When someone pushes on the output shaft of a micromotor with 10 N, the shaft must pass that push to the inner ring of the front ball bearing, and to nothing that stands still. The hardened shaft is 1.994 mm across; from the bearing's front face as datum, the inner ring is 2.9 mm across and flush, the fixed shield round it lies 0.15 mm below out to 5 mm diameter, and the customer's pinion begins 1 mm in front. In service the joint also holds a steady 1.4 N and turns at up to 8,900 rpm; 30,000 motors a year take one each, put on from the front with the shaft's far end supported.

Only 1 mm of length is free, so the grip must be strong for its size. The bore is 1.97 mm, a press of 0.024 mm on the shaft. That stretches brass by 1.2%, past its elastic limit, so the grip depends on the metal's strength more than on the last micron. The steady 1.4 N acts the same way as the push, so the joint must hold 11.4 N. The bore touches 5.6 mm² of shaft: 11.4 N is 2.0 MPa, which at a friction of 0.1 needs 20 MPa of pressure.

Brass C360 also spares the hardened shaft and turns cleanly. The part is bored and parted off in one chucking.

The body is 3.5 mm across, wider than the inner ring. A neck of 2.9 mm, 0.2 mm long, therefore bears on the ring and keeps the body 0.35 mm off the still shield. A 0.1 mm chamfer in the neck's bore leads the shaft in.

CAD program (CadQuery, mm):

```python
"""Collar. The neck, on z = 0, bears on the inner ring alone."""

import cadquery as cq

EDGE = 0.1
INNER_RING_D = 2.9
COLLAR_D = 3.5
COLLAR_L = 1
COLLAR_BORE = 1.97  # press fit
NECK_L = 0.2

collar = (
    cq.Workplane("XY")
    .circle(INNER_RING_D / 2)
    .extrude(NECK_L)
    .faces(">Z")
    .workplane()
    .circle(COLLAR_D / 2)
    .extrude(COLLAR_L - NECK_L)
    .faces(">Z")
    .edges()
    .chamfer(EDGE)
    .faces(">Z")
    .workplane()
    .hole(COLLAR_BORE)
    .faces("<Z")
    .edges(cq.selectors.RadiusNthSelector(0))
    .chamfer(EDGE)
)

result = collar
```
